- Closes the input side of a robot's elbow reducer and carries the belt-driven shaft that turns its wave generator.
- Datum: the reducer's input face, z 0, with z into the reducer.
- Reducer: flange 107 across, bore 64, ten M5 on a 96 circle, the first at 18°; an O-ring of 75 bore seals on the face.
- Wave generator: begins at z 2.7, but is dished to z 12.5 within a diameter of 38. The shaft's collar, 1 thick, runs in the dish.
- Flexspline: its rim, round the wave generator, begins at z 2.5.
- Two sealed bearings, 15 x 28 x 7, and between them a lip seal 23 across and 3 wide that keeps the grease in.
- The pulley begins at z -7; a spacer ring 1 thick stands between it and the outer bearing's inner ring. Belt force 133 N at the motor's peak, plus tension; up to 4,800 rpm.
- 400 a year.

Bearings and seal stack up to 7 + 3 + 7 = 17 mm, more than the space outside the reducer allows. I let the cap reach into the dish of the wave generator: a flange 6 thick outside, and a boss 36 across that ends at z 11.

One bearing goes in from each side. The 3 mm rib between them gives each a shoulder 2.5 high, holds the shaft both ways and is bored to 23 for the lip seal. The boss leaves 4 of wall round the inner bearing. Both seats are 0.01 under the bearing's size for a light press.

A spigot 2 long in the reducer's bore centres the cap and stays 0.5 from the flexspline and 0.7 from the wave generator. All this is round, so I turn it from 6061. Spigot and inner seat are cut in one chucking, so that they run true to each other; the outer seat follows in bored jaws. Ten plain holes let the reducer's own screws hold the cap.

The model, in CadQuery:

```python
"""J3 input cap."""

import cadquery as cq

LEAD_IN = 0.5
CLEAR = {3: 3.4, 4: 4.5, 5: 5.5, 6: 6.6, 8: 9, 10: 11}
G25 = dict(flange_d=107, out_d=64, pcd=96, count=10, start=18, screw=5)
BEARINGS = {"6902": (15, 28, 7)}
GRIPS = {"6902": (0.004, 0.01)}
SEATS = {name: BEARINGS[name][1] - seat for name, (_, seat) in GRIPS.items()}
J3_INPUT = dict(gear=G25, bearing="6902", seal=(23, 3), cap_t=6, boss_d=36)
CAP_SPIGOT = 2
FIT = 0.02


def fit(d):
    return d - 2 * FIT


def cap_boss(drive):
    """How far the cap reaches into the reducer."""
    return 2 * BEARINGS[drive["bearing"]][2] + drive["seal"][1] - drive["cap_t"]


def cap(drive):
    """A bearing goes in from each side; the rib between them holds the shaft both ways and is bored for the lip seal."""
    gear = drive["gear"]
    width, seat, boss = BEARINGS[drive["bearing"]][2], SEATS[drive["bearing"]], cap_boss(drive)
    smallest = cq.selectors.RadiusNthSelector(0)
    return (
        cq.Workplane("XY", origin=(0, 0, -drive["cap_t"]))
        # flange, spigot and boss
        .circle(gear["flange_d"] / 2).extrude(drive["cap_t"])
        .edges("%CIRCLE").chamfer(LEAD_IN)
        .faces(">Z").workplane().circle(fit(gear["out_d"]) / 2).extrude(CAP_SPIGOT)
        .faces(">Z").edges().chamfer(LEAD_IN)
        .faces(">Z").workplane().circle(drive["boss_d"] / 2).extrude(boss - CAP_SPIGOT)
        # seal bore and bearing seats
        .faces("<Z").workplane().cboreHole(drive["seal"][0], seat, width)
        .faces(">Z").workplane().hole(seat, width)
        .edges(smallest).chamfer(LEAD_IN)
        .faces(">Z").edges().chamfer(LEAD_IN)
        .faces("<Z").edges(smallest).chamfer(LEAD_IN)
        # reducer screw holes
        .faces(">Z").workplane()
        .polarArray(gear["pcd"] / 2, gear["start"], 360, gear["count"])
        .hole(CLEAR[gear["screw"]])
    )


result = cap(J3_INPUT)
```
